- Fills the inside of the big toe of a rubber prosthetic foot, to make it lighter and easier to bend. The toe rises 25 degrees at push-off.
- Datum: the toe's middle line, on the flat cord layer under it, where the firm forefoot block ends. That end is slanted by 22 degrees to the toe's width.
- The toe's free side is 23 mm from the middle line at the datum and 15 mm from it at 24 mm ahead. Its tip is 40 mm ahead. Its top has come down to 11 mm above the cord layer at 29 mm ahead.
- A sandal slit runs along one side. Its eye comes within 8.5 mm of the middle line.
- Rubber is cured all round the part and must cover it.
- 16,000 a year.

Sponge rubber foam is light, gives with the toe and bonds to the rubber that is cured round it. A flat piece is enough, so it is die cut from 8 mm sheet.

It is 12 mm wide, which leaves 2.5 mm of rubber to the eye of the sandal slit and 9 mm or more on the toe's other side. At 26 mm long it stops some 14 mm short of the tip, where the toe is low and takes knocks. The front corners are rounded to 5 mm, so the rubber flows round them and no sharp corner starts a tear.

The rear end is cut at the same 22 degrees as the forefoot block. The core lies flush against it, without a wedge of solid rubber at the bend.

CAD program (build123d, mm):

```python
"""Big toe core."""

import math
from build123d import *

TOE_ROOT, ROOT_SLANT = -123, 22  # where the forefoot block ends, from the ankle's middle along the toes, which cancels out here; and the slant of that end, in degrees
BIG_CORE = (26, 12, 8)


def toe_root(x):
    return TOE_ROOT + x * math.tan(math.radians(ROOT_SLANT))


def toe_core_outline(length, width):
    half, shift = width / 2, toe_root(width / 2) - TOE_ROOT
    with BuildSketch() as outline:
        Polygon((-half, -length), (half, -length), (half, shift), (-half, -shift), align=None)
        fillet(outline.vertices().group_by(Axis.Y)[0], half - 1)
    return outline.sketch


def toe_core(length, width, thickness):
    with BuildPart() as part:
        extrude(toe_core_outline(length, width), thickness)
    return part.part


result = toe_core(*BIG_CORE)
```
